- Middle housing of a 200 W servo motor: it holds the stator and leads 34 W of heat forward.
- Datum: front face, on the axis; z rearward, y up.
- Steel stator core, 56.06 ±0.04 mm across, z 4.8 to 29.3, enters from the front. Peak torque 2.2 N m.
- Epoxy potting, poured once the core is in: fills the core's slots, the coil ends and the window round the socket's tongue, and bonds to the 53 mm bore from z 29.3 to 35.3.
- Front flange: spigot 55.97 × 3 mm. Rear bracket: spigot 52.97 × 2.6 mm. Both carry O-rings; their faces stand 38.5 mm apart.
- Four M3 tie bolts at x 16.3, y 26.3 and each quarter turn.
- M5 screw heads, 8.5 mm across, pass at x and y ±24.75.
- Power socket on a flat at y 30: M1.6 screws at (x, z) 3.1, 35.6 and -17.5, 21.8. Its tongue, 10.5 × 2.9 mm, enters at -5.7, 31.85.
- Earth terminal: foot 5.6 mm wide, sunk 1.4 mm, M2.5 screw at -14.9, 31.3.
- IP65; stored at -20 °C.
- 30,000 a year.

The outline is the same over the whole length, so I extrude it in 6063-T6, saw it and bore it in one chucking. Corners cut back to 20.4 mm from the axis would clear the M5 heads by 0.1 mm. That is too little: an extruded face can stand some 0.15 mm proud, and the head then fouls it. So the corners go back to 20.2 mm, which clears the heads by 0.3 mm, or 0.15 mm where the face stands proud, and still leaves 2.2 mm of wall there. The front flange's neck, the rear bracket and the encoder cover share this outline, and the heads pass them too, so I ask their designers for 20.2 mm as well.

The core is held by shrinking, and by the potting where the fit runs loose. A 56 H6 seat is nominally 0.06 mm tight, which puts 0.06 / 56 × 70 GPa = 75 MPa round the ring on average, against a proof stress of about 170; the tightest pair at -20 °C can pass it in the thin flats. The loosest pair, 56.02 in 56.019, is only 0.001 mm tight, and the frame outgrows the core by 0.0006 mm a kelvin, so it lets go as soon as the motor warms. The potting then takes the peak torque: 2200 N mm / (26.5 mm × π × 53 mm × 6 mm) = 0.08 MPa on its bond to the bore, which epoxy bears many times over. Behind the core the bore drops to 53 mm. That makes a shoulder to stop it and a seat for the rear spigot.

The socket's window, 10.8 × 5 mm, weakens the wall, so it lies 1 mm behind the core. The last 4 mm of the seat are opened to 56.2 mm, which ends the grip 5 mm ahead of the window.

The tie bolts' 3.4 mm holes run outside the bore with about 1.2 mm of wall between. The M1.6 and M2.5 holes are blind, so no screw opens a way for water. The earth pocket leaves 0.1 mm each side of the foot and keeps it from turning.

CAD program (CadQuery, mm):

```python
"""Frame. Origin: its front face."""

import cadquery as cq

SIZE = 60
NOTCH, NOTCH_R, EDGE_R = 20.2, 4, 1.5  # corner reliefs for M5 mounting bolts: 0.3 off their heads, as an extruded face can stand 0.15 proud
FRAME_AT = 8
BRACKET_AT = 46.5
LEAD_IN = 0.3
LOBE = (16.3, 26.3)
TIE_HOLE = 3.4
BORE_D, REAR_BORE_D = 56, 53
SEAT_RELIEF = (56.2, 4)  # ends the heat fit well ahead of the socket's window: at the nominal fit 90 MPa in the flats, 130 at -20 C
SHEETS, SHEET_T = 70, 0.35
STACK, STACK_AT = SHEETS * SHEET_T, 12.8
STACK_END = STACK_AT + STACK
POWER_XY = (7.2, 36.7)
POWER_CORNERS = (20.6, 13.8)  # on one diagonal the socket's screws, on the other the nuts for its plug's
POWER_THREAD = 2.35
POWER_DRILL = 2.9
WINDOW, WINDOW_XY, WINDOW_R, WINDOW_DEPTH = (10.8, 5), (-1.5, 4.1), 1.6, 7  # behind the stack
EARTH_XY = (7.7, 2.6)
EARTH_POCKET, EARTH_POCKET_X, EARTH_POCKET_R = (8.6, 5.8, 1.4), 6.1, 2.7  # clocks the blade's foot
EARTH_THREAD = 4.7
EARTH_DRILL = 5.4


def pinwheel(x, y):
    return [(x, y), (-y, x), (-x, -y), (y, -x)]


TIE_POINTS = pinwheel(*LOBE)
POWER_SCREWS = [(s * POWER_CORNERS[0] / 2, -s * POWER_CORNERS[1] / 2) for s in (-1, 1)]
FRAME_L = BRACKET_AT - FRAME_AT


def body(length):
    """The square with four relieved corners that flange neck, frame, bracket and cover share."""
    return (
        cq.Workplane("XY")
        .rect(SIZE, 2 * NOTCH)
        .extrude(length)
        .union(cq.Workplane("XY").rect(2 * NOTCH, SIZE).extrude(length))
        .edges("|Z")
        .filter(lambda e: abs(abs(e.Center().x) - abs(e.Center().y)) < 0.01)
        .fillet(NOTCH_R)
        .edges("|Z")
        .filter(lambda e: max(abs(e.Center().x), abs(e.Center().y)) > SIZE / 2 - 0.01)
        .fillet(EDGE_R)
    )


def frame_openings(plane):
    """The phases' window and the earth blade's pocket, in the power socket's coordinates."""
    window = (
        cq.Workplane(plane)
        .moveTo(*WINDOW_XY)
        .rect(*WINDOW)
        .extrude(-WINDOW_DEPTH)
        .edges("|Y")
        .fillet(WINDOW_R)
    )
    pocket = (
        cq.Workplane(plane)
        .moveTo(EARTH_POCKET_X, EARTH_XY[1])
        .rect(*EARTH_POCKET[:2])
        .extrude(-EARTH_POCKET[2])
        .edges("|Y")
        .fillet(EARTH_POCKET_R)
    )
    return window.union(pocket)


c, step = LEAD_IN, STACK_END - FRAME_AT
top = cq.Plane(origin=(-POWER_XY[0], SIZE / 2, POWER_XY[1] - FRAME_AT), xDir=(-1, 0, 0), normal=(0, 1, 0))

# Stator seat with its shoulder, and the rear spigot's bore
bore = (
    cq.Workplane("XZ")
    .polyline([(0, 0), (BORE_D / 2 + c, 0), (BORE_D / 2, 2 * c), (BORE_D / 2, step), (REAR_BORE_D / 2, step),
               (REAR_BORE_D / 2, FRAME_L - c), (REAR_BORE_D / 2 + c, FRAME_L), (0, FRAME_L)])
    .close()
    .revolve(360, (0, 0), (0, 1))
)
seat_relief = cq.Workplane("XY", origin=(0, 0, step)).circle(SEAT_RELIEF[0] / 2).extrude(-SEAT_RELIEF[1])
tie_holes = cq.Workplane("XY").pushPoints(TIE_POINTS).circle(TIE_HOLE / 2).extrude(FRAME_L)

power_screws = cq.Workplane(top).pushPoints(POWER_SCREWS)
earth_screw = cq.Workplane(top).workplane(offset=-EARTH_POCKET[2]).pushPoints([EARTH_XY])

result = (
    body(FRAME_L)
    .cut(bore)
    .cut(seat_relief)
    .cut(tie_holes)
    .cut(frame_openings(top))
    .cut(power_screws.circle(1.6 / 2).extrude(-POWER_THREAD))
    .cut(power_screws.circle(1.25 / 2).extrude(-POWER_DRILL))
    .cut(earth_screw.circle(2.5 / 2).extrude(-EARTH_THREAD))
    .cut(earth_screw.circle(2.05 / 2).extrude(-EARTH_DRILL))
)
```
